A small solvent valve with a nozzle travels along an arm over racks of test tubes, and this piece joins it to the arm's rail runner and drive belt. Measured from the centre of the runner's lower face (27 mm wide, 35 mm long, with end stops that must meet the runner only), there are four M3 threads, 3.5 mm deep, 20 mm apart across and 15 mm along; two strands of a 6 x 1.4 mm belt run 5.1 mm to either side, 5 mm down, one held in a toothed clamp 4.4 wide, 9 high and 14 long, the other free; and the 40 g valve, 14 mm wide, hangs below on two M3 screws 15 mm apart along the centre line. The belt pulls with up to 35 N (180 N mm on a 5.1 mm pulley radius), 20 mm of height is free, solvent vapour is present, and 1,000 are needed a year.

One strand has to be gripped and the other let through, between a runner above and a valve below. I saw the piece from 6061-T6 flat bar, which keeps the moving mass low, then slot, drill, tap and anodise it.

It measures 27 x 24 x 13 mm. Being 11 mm shorter than the runner, it never reaches the end stops. Two slots, 9 mm deep, open towards the runner. The 4.5 mm one takes the belt clamp, which an M3 set screw from the side presses fast at the belt's own height. The 3 mm one leaves the free strand 0.8 mm on each side.

M3 x 16 screws from below pass the 13 mm and use 3 of the runner's 3.5 mm of thread. Their 5.5 mm heads sit 10 mm off centre and so clear the valve's sides by 0.25 mm. The valve's two threads go into the 6.5 mm web between the slots.

The model, in build123d:

```python
"""Nozzle slide."""

from math import radians, tan
from build123d import *

PITCH = {3: 0.5, 4: 0.7, 5: 0.8, 6: 1, 6.35: 0.907, 8: 1.25, 10: 1, 12: 1, 14: 1, 16: 1.5, 20: 1, 30: 1.5}
CLEAR = {3: 3.4, 4: 4.5, 5: 5.5}
RUNNER_W = 27
RUNNER_H = 13
BELT_R = 4.4
BELT_T = 1.4
BELT_H = 18
SLIDE_H = 13
JAW_W = 4.4
JAW_H = 9
UP = (0, 0, 1)
DOWN = (0, 0, -1)
RIGHT = (1, 0, 0)
AFT = (0, 1, 0)
CUT = Mode.SUBTRACT
FLIP = Rot(180, 0, 0)


def at(x, y, z, way=UP):
    """A place whose z axis points along way."""
    return Plane((x, y, z), x_dir=AFT if way[0] else RIGHT, z_dir=way).location


def grid(dx, dy, z=0):
    return [Pos(x * dx / 2, y * dy / 2, z) for x in (-1, 1) for y in (-1, 1)]


def on(frames, places):
    return [frame * place for frame in frames for place in places]


def behind(places, depth):
    return on(places, [Pos(0, 0, -depth) * FLIP])


Y_JAW = Pos(BELT_R + BELT_T / 2, 0)
RUNNER_HOLES = grid(20, 15)
DIVERTER_HOLES = [at(0, y, -SLIDE_H, DOWN) for y in (-7.5, 7.5)]
Y_GRIP = Y_JAW * at(JAW_W / 2 + 6, 0, RUNNER_H - BELT_H, RIGHT)


def block(x0, x1, y0, y1, z0, z1, mode=Mode.ADD):
    with Locations(((x0 + x1) / 2, (y0 + y1) / 2, (z0 + z1) / 2)):
        Box(abs(x1 - x0), abs(y1 - y0), abs(z1 - z0), mode=mode)


def boss(places, d, z0, z1, mode=Mode.ADD):
    with Locations(*on(places, [Pos(0, 0, (z0 + z1) / 2)])):
        Cylinder(d / 2, abs(z1 - z0), mode=mode)


def drill(places, d, depth, point=False):
    boss(places, d, -depth, 0, CUT)
    if point:
        with Locations(*behind(places, depth)):
            Cone(d / 2, 0, d / 2 / tan(radians(70)), align=(Align.CENTER, Align.CENTER, Align.MIN), mode=CUT)


def tap(places, d, depth):
    """A blind thread over its pilot hole."""
    drill(places, d, depth)
    drill(places, d - PITCH[d], depth + 3 * PITCH[d], point=True)


with BuildPart() as part:
    block(-RUNNER_W / 2, RUNNER_W / 2, -12, 12, -SLIDE_H, 0)
    jaw = Y_JAW.position.X - JAW_W / 2
    block(jaw, jaw + JAW_W + 0.1, -12, 12, -JAW_H, 0, CUT)
    block(0.8 - BELT_R, -2.2 - BELT_R, -12, 12, -JAW_H, 0, CUT)
    drill(RUNNER_HOLES, CLEAR[3], SLIDE_H)
    tap(DIVERTER_HOLES, 3, 9.5)
    drill([Y_GRIP * Pos(0, 0, 1)], 3, 8)

result = part.part
```
